Two antennas at the tail of a small filming drone need a mount that gives way when they hit something, instead of snapping them.

It attaches to two upright pillars 15.6 mm apart. Their top ends are knurled and 5.6 mm across for 6.5 mm, and below that a shoulder narrows them over 1 mm to 5 mm. Datum is midway between the pillar axes, at their tops. A 2 mm deck lies on the tops and ends 3.5 mm behind the axes; it is fitted after this part. Midway between the pillars, a notch runs 14.5 mm forward from the deck's rear edge, 9.6 mm wide at that edge and 7 mm at its front end, and leaves room for a socket's tail and cable. Nothing should stand more than 17 mm behind the axes, apart from the sockets and antennas.

The antennas screw onto SMA bulkhead sockets: 1/4-36 thread, 8 mm hexagon, 2 mm flange, and a crimp tail 4.5 mm across and 8 mm long. The antennas must point at least 40° apart, and the sockets must not turn when they are tightened. The cables come from the front.

Volume is 2,000 a year. Our printers cannot run flexible filament.

It has to yield and spring back, which means TPU, and without a printer for it, an injection mould.

Two closed sleeves, 8.4 mm across and 10 mm long, push onto the pillars' top ends. Their bores carry three flats on a 4.8 mm circle, so they grip hard on the 5.6 mm ends, while the wall between the flats is free to bend. The deck then closes over them.

Webs run back from the sleeves to a folded plate. Its upper face points one socket 30° up, and its lower face points the other 15° down, 45° apart. The fold's upright band lies 16 mm behind the pillars.

Each socket has a 6.6 mm hole. Behind both runs one channel, 8.2 mm wide, that holds the 8 mm hexagons by their flats and leaves a 1.5 mm wall to clamp. It is open toward the front for the cables. The bores, the channel and the folded plate's sides have 0.5° of draft. The two crimp tails pass close to each other, so a trial fit is needed.

The model, in FreeCAD:

```python
"""Antenna base. Two sleeves and two webs that carry a folded plate, with an SMA seat in each of its faces."""

import FreeCAD as App
import Part
from FreeCAD import Vector
from math import cos, radians, sin, tan

PILLAR_END_D, PILLAR_WAIST_D = 5.6, 5
PILLAR_CONE = 1
TAIL_X = 7.8
SLEEVE_BORE, SLEEVE_FLATS = PILLAR_WAIST_D - 0.2, 3  # between the flats: 0.2 tight on a waist, 0.8 on a knurl
SLEEVE_RELIEF = PILLAR_END_D + 0.2  # the rest of the bore clears a knurl
SLEEVE_MOUTH, SLEEVE_LEAD_IN = PILLAR_END_D, PILLAR_CONE  # the mouth has the shape of a pillar's shoulder
BASE_DRAFT = 0.5
SLEEVE_D, ANTENNA_SLEEVE_H = 8.4, 10
SMA_HOLE_D = 6.6  # for the 1/4-36 thread of an SMA bulkhead socket
SMA_POCKET_W, SMA_WALL = 8.2, 1.5  # holds the sockets' 8 mm hexagons from turning; both seat with a 2 mm flange and a crimp tail of 4.5 x 8
BEAK_T = 4
BEAK_BACK, BEAK_BAND = 16, 3  # the upright band between the two faces
UPPER_FACE_L, UPPER_FACE_LEAN, UPPER_SEAT = 10, 30, 5  # the seat's distance from the band
LOWER_FACE_L, LOWER_FACE_LEAN, LOWER_SEAT = 11, 15, 6.2
BEAK_W, BEAK_TOP_W, BEAK_BOTTOM_W = 15.5, 7.5, 10.5
WEB_DROP, WEB_NOTCH_Y, WEB_RISE = 1.5, -7, 3  # the webs are notched behind the sleeves, and rise from there to the beak
WEB_END_Z, WEB_SPLAY = -4.5, 20
SIDES = (1, -1)
ORIGIN, X, Y, Z = Vector(0, 0, 0), Vector(1, 0, 0), Vector(0, 1, 0), Vector(0, 0, 1)


def polygon_face(points):
    """The flat face within the given corners."""
    return Part.Face(Part.makePolygon(points + points[:1]))


def drafted_prism(points, length):
    """A prism from an upright profile toward +y, widening with the draft."""
    profile = Part.makePolygon(points + points[:1])
    end = profile.makeOffset2D(length * tan(radians(BASE_DRAFT)), 2).translated(Y * length)
    return Part.makeLoft([profile, end], True, True)


def crossing(p, u, q, v):
    """Where the line through p along u meets the line through q along v, both in the YZ plane."""
    return p + u * ((q - p).cross(v).x / u.cross(v).x)


def sleeve_bore(length):
    """The room in a sleeve, from its mouth upward, with one flat toward -x; it has its nominal size half way."""
    flare = length / 2 * tan(radians(BASE_DRAFT))
    bore = Part.makeCone(SLEEVE_RELIEF / 2 + flare, SLEEVE_RELIEF / 2 - flare, length)
    bore.rotate(ORIGIN, Z, 180)  # the seam goes where a flat is cut
    flat = Part.makeBox(SLEEVE_D, 2 * SLEEVE_D, 3 * length, Vector(-SLEEVE_BORE / 2 - SLEEVE_D, -SLEEVE_D, -length))
    flat.rotate(Vector(-SLEEVE_BORE / 2, 0, length / 2), Y, BASE_DRAFT)
    for i in range(SLEEVE_FLATS):
        bore = bore.cut(flat.rotated(ORIGIN, Z, i * 360 / SLEEVE_FLATS))
    return bore.fuse(Part.makeCone(SLEEVE_MOUTH / 2, SLEEVE_BORE / 2, SLEEVE_LEAD_IN)).removeSplitter()


def sleeve_mouths(places, z):
    """The sleeves' lower ends, each turned so that a flat of its bore lies toward the middle."""
    return [App.Placement(Vector(x, y, z), App.Rotation(Z, 0 if x > 0 else 180)) for x, y in places]


def beak_faces():
    """The beak's upper and lower face, each as its edge at the band, the way along it, and the way inward, in the YZ plane."""
    up = Vector(0, sin(radians(UPPER_FACE_LEAN)), cos(radians(UPPER_FACE_LEAN)))
    down = Vector(0, sin(radians(LOWER_FACE_LEAN)), -cos(radians(LOWER_FACE_LEAN)))
    return (
        (Vector(0, -BEAK_BACK, BEAK_BAND), up, Vector(0, up.z, -up.y)),
        (Vector(0, -BEAK_BACK, 0), down, Vector(0, -down.z, down.y)),
    )


def beak_profile():
    """The beak and its webs from the side, in the YZ plane: from the sleeves' foot round the chin and the ridge to the sleeves' top."""
    (high, up, up_in), (low, down, _) = beak_faces()
    ridge, chin = high + up * UPPER_FACE_L, low + down * LOWER_FACE_L
    inner = ridge + up_in * BEAK_T
    fold = crossing(inner, up, ORIGIN, Vector(0, -cos(radians(WEB_RISE)), sin(radians(WEB_RISE))))
    return Vector(0, -SLEEVE_D / 2, -ANTENNA_SLEEVE_H), chin, low, high, ridge, inner, fold, Vector(0, 0, 0)


def sma_mouths():
    """The middles of the two sockets' holes on the outer faces, each with the way inward."""
    return [(edge + along * seat, way) for (edge, along, way), seat in zip(beak_faces(), (UPPER_SEAT, LOWER_SEAT))]


def sma_pocket():
    """The channel behind both seats: open below and toward the nose, and gabled over the upper socket's hexagon."""
    (high, up, up_in), (low, down, down_in) = beak_faces()
    half, corner = SMA_POCKET_W / 2, SMA_POCKET_W / 2 / cos(radians(30))
    seat = high + up * UPPER_SEAT + up_in * SMA_WALL
    top, bottom = high + up * BEAK_BACK + up_in * SMA_WALL, low + down * BEAK_BACK + down_in * SMA_WALL
    fold = crossing(top, up, bottom, down)
    side = [(half, bottom.z), (half, seat.z + up.z * corner / 2)]
    outline = side + [(0, seat.z + up.z * corner)] + [(-x, z) for x, z in side[::-1]]
    pocket = drafted_prism([Vector(x, fold.y, z) for x, z in outline], SLEEVE_D - fold.y)
    profile = polygon_face([fold, bottom, Vector(0, SLEEVE_D, bottom.z), Vector(0, SLEEVE_D, top.z), top])
    profile.translate(X * -SMA_POCKET_W)
    return pocket.common(profile.extrude(X * (2 * SMA_POCKET_W)))


foot, chin, low, high, ridge, inner, fold, top = beak_profile()
root = Vector(TAIL_X + SLEEVE_D / 2 * cos(radians(WEB_SPLAY)), -SLEEVE_D / 2 * sin(radians(WEB_SPLAY)), 0)
tip = Vector(BEAK_W / 2, WEB_END_Z * tan(radians(-LOWER_FACE_LEAN)) - BEAK_BACK, WEB_END_Z)
facet = [tip, Vector(BEAK_BOTTOM_W / 2, chin.y, chin.z), Vector(TAIL_X, foot.y, foot.z)]

# one web, up to the middle
web = polygon_face([Vector(0, 0, foot.z), foot, chin, low, Vector(0, low.y, fold.z), fold, top]).extrude(X * root.x)
side = [(0, 0), (TAIL_X, 0), (root.x, root.y), (tip.x, tip.y), (tip.x, -BEAK_BACK), (0, -BEAK_BACK)]
web = web.common(polygon_face([Vector(x, y, -BEAK_BACK) for x, y in side]).extrude(Z * (2 * BEAK_BACK)))
web = web.cut(Part.makeBox(2 * root.x, BEAK_BACK, BEAK_BAND, Vector(-root.x, WEB_NOTCH_Y, -WEB_DROP)))
# all that lies outside the facet goes
outward = (facet[1] - tip).cross(facet[2] - tip)
web = web.cut(Part.makeCylinder(2 * BEAK_BACK, BEAK_BACK, tip, outward))
webs = web.fuse(web.mirror(ORIGIN, X)).removeSplitter()

# the beak above the webs
profile = polygon_face([Vector(0, low.y, fold.z), high, ridge, inner, fold])
profile.translate(X * -BEAK_W)
side = [(BEAK_W / 2, 0), (BEAK_W / 2, high.z), (BEAK_TOP_W / 2, ridge.z)]
outline = side + [(-x, z) for x, z in side[::-1]]
beak = profile.extrude(X * (2 * BEAK_W)).common(drafted_prism([Vector(x, -BEAK_BACK, z) for x, z in outline], BEAK_BACK))
base = beak.fuse(webs).removeSplitter()

mouths = sleeve_mouths([(s * TAIL_X, 0) for s in SIDES], -ANTENNA_SLEEVE_H)
sleeve = Part.makeCylinder(SLEEVE_D / 2, ANTENNA_SLEEVE_H)
sleeve.rotate(ORIGIN, Z, 180)  # the seam goes where the pocket is cut
base = base.multiFuse([sleeve.transformed(mouth.toMatrix()) for mouth in mouths]).removeSplitter()
bore = sleeve_bore(ANTENNA_SLEEVE_H)
for mouth in mouths:
    base = base.cut(bore.transformed(mouth.toMatrix()))
base = base.cut(sma_pocket())
for middle, way in sma_mouths():
    base = base.cut(Part.makeCylinder(SMA_HOLE_D / 2, 2 * BEAK_T, middle - way * BEAK_T, way))

result = base.removeSplitter()
Part.show(result)
```
